Two battery packs slide into a robot's torso from left and right. One of these shelves lies under them, and a second, turned over, above them: 300 a year.

Datum: centre of the surface the packs stand on; y is the sliding direction.
- Pack: 80 mm wide in x, 2.7 kg, from y = 24 outward. Its sprung latch is 24 mm wide, drops 2.5 mm, and has its outer face at y = 91.6.
- Frame plates at x = ±50, with M4 holes at y = ±64 and ±94, 2.5 mm below datum.
- A web between the packs stands 5 mm above datum, held by M4 screws at x = ±45, y = 0.
- Battery sockets: M3 at x = ±26, y = ±17.
- Side panels against end faces at y = ±106: M2.5 at x = ±24, 3 mm below datum.
- Cables pass down the middle.
- Hard steps: allow 130 N per pack.

One shape has to serve as floor and roof, so it is symmetric about both centre lines. It is milled from 6061 plate, since the loads are small, and anodised.

The floor is 6 mm thick. Along each frame plate runs a rail 5 mm high and 9.85 mm wide. The rails stand 80.3 mm apart and guide the pack with 0.15 mm a side. They also carry the web, and they give the M4 threads in the long edges metal above them, which a bare 6 mm plate would not.

Each bay has a window of 60 × 62 mm. It saves mass, and its outer edge at y = 92 is what the latch hooks behind, with 0.4 mm of play. A slot of 72 × 18 mm in the middle passes the cables.

CAD program (build123d, mm):

```python
"""Pack shelf. Floor and roof of the two battery bays; the packs slide between its rails and latch in its windows."""

import math
from dataclasses import dataclass, replace
from build123d import *

X, Y, Z = Vector(1, 0, 0), Vector(0, 1, 0), Vector(0, 0, 1)
PITCH = {2: 0.4, 2.5: 0.45, 3: 0.5, 4: 0.7, 5: 0.8, 6: 1.0}
CLEARANCE = {2: 2.3, 2.5: 2.9, 2.9: 3.4, 3: 3.4, 4: 4.5, 5: 5.5, 6: 6.6}
HEADS = {  # diameter, height, key
    "ISO4762": {2: (3.8, 2, 1.5), 2.5: (4.5, 2.5, 2), 3: (5.5, 3, 2.5), 4: (7, 4, 3), 5: (8.5, 5, 4)},
    "ISO7380": {4: (7.6, 2.2, 2.5), 6: (10.5, 3.3, 4)},
    "DIN7984": {5: (8.5, 3.5, 3)},
    "TAPPING": {2.9: (5.5, 2.4, 2)},
}


@dataclass(frozen=True)
class Screws:
    """A set of like screws: the heads bear on the points and look along way; the thread starts grip under them."""
    d: float
    length: float
    grip: float
    way: Vector
    points: list
    kind: str = "ISO4762"


def facing(origin, z_dir, x_dir=None):
    return Location(Plane(origin=origin, x_dir=x_dir, z_dir=z_dir))


EASY = 0.15
SPLIT = 0.5
FRAME_HALF, FRAME_SHEET = 50, 3
FRAME_OUT = FRAME_HALF + FRAME_SHEET
SHELF_Z, SHELF, SHELF_HALF, RAIL = (86, 265), 6, 106, 5  # floor and roof of the battery bays
PACK = (80, 98, 178)  # depth, length, height: 4 x 8 cells 21700
PACK_Y = 24
FLANK_Y = 114
FLANK_WALL = 2.5
FLANK_SCREWS = Screws(2.5, 16, FLANK_Y + FLANK_WALL - SHELF_HALF, Y, [(x, FLANK_Y + FLANK_WALL, z) for z in (SHELF_Z[0] - SHELF / 2, SHELF_Z[1] + SHELF / 2) for x in (-24, 24)])
SKETCH_PLANES = {"x": (Plane.YZ, X), "y": (Plane.XZ, Y), "z": (Plane.XY, Z)}
FAR = 900


def outline(*corners):
    """A polygon; a third number rounds that corner."""
    with BuildSketch() as sketch:
        with BuildLine():
            Polyline(*[c[:2] for c in corners], close=True)
        make_face()
        for u, v, radius in (c for c in corners if len(c) > 2):
            fillet(sketch.vertices().sort_by_distance((u, v, 0))[0], radius)
    return sketch.sketch


def box(u0, u1, v0, v1, radius=0):
    return outline(*[(*c, radius) if radius else c for c in ((u0, v0), (u1, v0), (u1, v1), (u0, v1))])


def pad(sketch, axis, start=-FAR, end=FAR, mode=Mode.ADD):
    """Extrudes a sketch along an axis. Its coordinates are the other two: y, z or x, z or x, y."""
    plane, way = SKETCH_PLANES[axis]
    return extrude(Pos(way * min(start, end)) * (plane * sketch), abs(end - start), dir=way, mode=mode)


def cut(sketch, axis, start=-FAR, end=FAR):
    pad(sketch, axis, start, end, Mode.SUBTRACT)


def turn(profile, places=(Location(),), mode=Mode.ADD):
    """Revolves a profile of (diameter, z) about the Z axis of each place; a third number rounds that corner."""
    solid = revolve(Plane.XZ * outline(*[(d / 2, *more) for d, *more in profile]), Axis.Z, mode=Mode.PRIVATE)
    add([place * solid for place in places], mode=mode)


def sleeve(bore, outside, z0, z1, edge=0.0):
    """The profile of a ring or pin, its outer edges chamfered."""
    rim = [(outside - 2 * edge, z0), (outside, z0 + edge), (outside, z1 - edge), (outside - 2 * edge, z1)] if edge else [(outside, z0), (outside, z1)]
    return [(bore, z0), *rim, (bore, z1)]


def drill_point(d, z):
    return [(d, z), (0, z - d / 2 / math.tan(math.radians(59)))]


def seats(screws):
    return [facing(p, screws.way) for p in screws.points]


def clear(screws, counterbore=0.0):
    """Clearance holes, counterbored so far above the heads' seats."""
    hole, head = CLEARANCE[screws.d], HEADS[screws.kind][screws.d][0] + 0.5
    top = [(0, counterbore), (head, counterbore), (head, 0)] if counterbore else [(0, 0)]
    turn([*top, (hole, 0), (hole, -screws.grip), (0, -screws.grip)], seats(screws), Mode.SUBTRACT)


def tap(screws, through=0.0):
    """Tapped holes: blind, or through so much metal. Thread-forming screws get a pilot hole."""
    d, top = screws.d, -screws.grip
    if screws.kind == "TAPPING":
        profile = sleeve(0, 2.3, -screws.length - 1, top)
    elif through:
        profile = sleeve(0, d, top - through, top + SPLIT)
    else:
        core, end = d - PITCH[d], -screws.length - 2 * PITCH[d]
        profile = [(0, top), (d, top), (d, end), (core, end), *drill_point(core, end - 2 * PITCH[d])]
    turn(profile, seats(screws), Mode.SUBTRACT)


def flip(v, side):
    """A point or direction of the left side, on the given side."""
    v = Vector(v)
    return Vector(v.X, side * v.Y, v.Z)


def sided(screws, side):
    return replace(screws, way=flip(screws.way, side), points=[flip(p, side) for p in screws.points])


def frame_screws(*points):
    """Screws through the front plate; those of the back plate lie opposite."""
    front = Screws(4, 10, FRAME_SHEET, X, [(FRAME_OUT, y, z) for y, z in points])
    return front, replace(front, way=-X, points=[(-FRAME_OUT, y, z) for y, z in points])


SHELF_SCREWS = frame_screws(*[(y, -2.5) for y in (-94, -64, 64, 94)])
WEB_END_SCREWS = Screws(4, 20, SHELF + RAIL, -Z, [(s * (FRAME_HALF - 5), 0, -SHELF) for s in (1, -1)])
DOCK_SCREWS = Screws(3, 10, 4, Z, [(x, PACK_Y - 7, 4) for x in (-26, 26)])

with BuildPart() as part:
    pad(box(-FRAME_HALF, FRAME_HALF, -SHELF_HALF, SHELF_HALF, 3), "z", -SHELF, RAIL)
    cut(box(-PACK[0] / 2 - EASY, PACK[0] / 2 + EASY, -199, 199), "z", 0, RAIL)
    cut(box(-36, 36, -9, 9, 6), "z")
    clear(WEB_END_SCREWS)
    for side in (1, -1):
        cut(box(-30, 30, side * 30, side * 92, 8), "z")
        tap(sided(DOCK_SCREWS, side), SHELF)
        tap(sided(replace(FLANK_SCREWS, points=[(x, y, -SHELF / 2) for x, y, _ in FLANK_SCREWS.points[:2]]), side))
    for screws in SHELF_SCREWS:
        tap(screws)

result = part.part
```
